On the worktop of a treatment cabinet an aluminium ring lies level above the surface, held at two opposite sides. Design the support; it is used twice, so 300 a year.

The ring is 140 outside and 10 high, and its mid-height must be 20 mm above the worktop. It has an M4 thread 8 deep in its rim at each support, pointing at the ring's centre. The worktop is 4 mm plastic. It has one hole for an M5 x 12 screw from below, 81 mm from the ring's centre on the same line. Allow for a hand leaning on the ring with 200 N. The worktop is wiped down daily, so leave no screw heads standing out.

A hand right over one support puts nearly the whole 200 N on it: still easy for one M4 and one M5 in aluminium. For that load a plain block is enough, milled from 6061 and painted.

It is 38 x 36 and 30 high, and a ledge under the ring lengthens its foot to 48 x 36. The broad foot keeps it steady on a single screw and spreads the load over the thin plastic. Above the ledge its inner face touches the ring's rim.

The ring's screw runs level at 20 mm height. An 8 mm counterbore, 14 deep, hides its head and leaves 24 mm under it, so an M4 x 30 enters the ring by 6 of its 8 mm.

The M5 thread comes up from below, 8 mm inward of the middle of the block's upper part, where the worktop's hole is. It is 9.5 deep for the 8 mm of screw that passes the worktop. About 5 mm of metal remains between its drilled end and the cross hole.

The ledge is there for a hand midway between the supports. Without it, that hand could turn the ring about its two screws, which would hold it by friction alone, until it rests on the worktop. 200 N at 70 mm make 14 N m. A screw tightened to 4 kN holds about 4 kN x 0.15 x 2.8 mm = 1.7 N m under its head and as much at the rim, so the two hold 7 N m at best, half of what the hand brings. So the ledge reaches 10 mm further inward, over the whole width of 36, with its top 15 mm above the worktop, level with the ring's underside. The M4 has 0.25 mm of play all round in its hole, so the ring is pressed down onto both ledges before its screws are tightened. Under the hand the ring then bears on the ledge's end, 18 mm to the side of the screws, and the M4 and the M5 of each block take 200 x (70 - 18) / (2 x 18) = 290 N each, which is easy.

The model, in build123d:

```python
"""Rest block. The ring's screw runs along x. The origin is on the worktop, under the middle of the block without its ledge; the ring's centre lies 89 from it, toward -x."""

import math
from build123d import *

UP = (Align.CENTER, Align.CENTER, Align.MIN)
CUT = Mode.SUBTRACT
CLEAR = {2: 2.4, 2.5: 2.9, 3: 3.4, 4: 4.5, 5: 5.5, 6: 6.6, 8: 9, 10: 11, 12: 13.5}  # clearance holes
PITCH = {2: 0.4, 2.5: 0.45, 3: 0.5, 4: 0.7, 5: 0.8, 6: 1, 8: 1.25, 10: 1.5, 12: 1.75}
REST_BLOCK = (38, 36, 30)
REST_LEDGE = (10, 15)  # under the ring: long and high
REST_SCREW = -8  # from the origin


def tan(degrees):
    return math.tan(math.radians(degrees))


def half_section(*points):
    """A sketch to revolve about Z, through (radius, z); a third number chamfers that corner."""
    outline = []
    for before, here, after in zip(points[-1:] + points[:-1], points, points[1:] + points[:1]):
        corner = Vector(*here[:2])
        if len(here) == 2:
            outline.append(corner)
        else:
            outline += [corner + (Vector(*other[:2]) - corner).normalized() * here[2] for other in (before, after)]
    with BuildSketch(Plane.XZ) as section:
        with BuildLine():
            Polyline(*outline, close=True)
        make_face()
    return section.sketch


def blind_depth(d, thread):
    """How deep the tap drill's full diameter goes."""
    return thread + 3 * PITCH[d]


def tapped(d, thread, through=False):
    """The section of a tapped hole that runs down from z = 0."""
    core, deep = (d - PITCH[d]) / 2, blind_depth(d, thread)
    if through:
        return half_section((0, 0), (d / 2, 0), (d / 2, -thread), (0, -thread))
    return half_section((0, 0), (d / 2, 0), (d / 2, -thread), (core, -thread), (core, -deep), (0, -deep - core * tan(20)))


def hole(section):
    with BuildPart() as solid:
        revolve(section, Axis.Z)
    return solid.part


def upright(places, z, down=False):
    """Locations at height z; down turns them over."""
    return [Pos(x, y, z) * Rot(180 * down, 0, 0) for x, y in places]


with BuildPart() as block:
    Box(*REST_BLOCK, align=UP)
    with Locations((-REST_BLOCK[0] / 2, 0, 0)):  # the ledge keeps the ring from turning about its screws
        Box(REST_LEDGE[0], REST_BLOCK[1], REST_LEDGE[1], align=(Align.MAX, Align.CENTER, Align.MIN))
    with Locations(Pos(REST_BLOCK[0] / 2, 0, REST_BLOCK[2] - 10) * Rot(0, 90, 0)):
        CounterBoreHole(CLEAR[4] / 2, 4, 14)
    with Locations(*upright([(REST_SCREW, 0)], 0, down=True)):
        add(hole(tapped(5, 9.5)), mode=CUT)

result = block.part
```
